Four small distance pieces a year are wanted for a robot's tongue arm. Each holds a flat link at a set distance from the side of a servo.

- The servo's plastic side has M2 threads, 6 mm deep.
- The link is 1.5 mm hard aluminium. Its inner face must stand 4.0 mm from the servo, and it has a 4.00 mm reamed hole at each screw.
- An M2 x 10 screw with a 6 mm captive washer passes through from outside and must clamp the link tight.
- A blow on the tongue loads each piece sideways with about 25 N.
- It should stay in the link when the servo is taken off, so that nothing small gets lost.

To stay with the link, the spacer is pressed into it: a shank of 4.03 mm in the 4.00 mm hole. A 6 mm collar, 4.0 mm long, forms the distance and gives the plastic a broad foot to bear on.

The shank is 1.4 mm long in a 1.5 mm sheet. That missing 0.1 mm matters: the washer lands on the link and not on the spacer's end, so the screw clamps sheet and collar together and the press fit does not carry the joint alone.

The bore is 2.2 mm, close round the M2 screw, so a sideways blow cannot shift the link far. It is turned from brass C360 bar, pressed end first. Brass is softer than the hard aluminium, so the spacer gives way to the hole when pressed in, and a 0.3 mm chamfer leads it.

The model, in build123d:

```python
"""Link spacer. Pressed into a tongue link; it stands on the aim servo's side."""

from build123d import *

THIN = 1.5
SERVO_HALF = 14.5
HORN_FACE = 18.5
LINK_IN, LINK_OUT = HORN_FACE, HORN_FACE + THIN
PIVOT_CHAMFER = 0.3
HUB_SPIGOT = 1
LINK_SPACER_D, LINK_SPACER_HOLE, SPACER_SEAT, SPACER_PRESS = 6, 2.2, 4, 0.03
STANDING, HANGING = (Align.CENTER, Align.CENTER, Align.MIN), (Align.CENTER, Align.CENTER, Align.MAX)
shank = SPACER_SEAT + SPACER_PRESS
length = LINK_OUT - SERVO_HALF - 0.1
collar = LINK_SPACER_D
collar_length = LINK_IN - SERVO_HALF
hole = LINK_SPACER_HOLE
spigot = 0

with BuildPart() as turned:
    Cylinder(collar / 2, collar_length, align=STANDING)
    Cylinder(shank / 2, length, align=STANDING)
    if spigot:
        Cylinder(spigot / 2, HUB_SPIGOT, align=HANGING)
    ends = turned.edges().filter_by(GeomType.CIRCLE).sort_by(Axis.Z)
    chamfer([ends[0], ends[-1]], PIVOT_CHAMFER)
    Hole(hole / 2)

result = turned.part
```
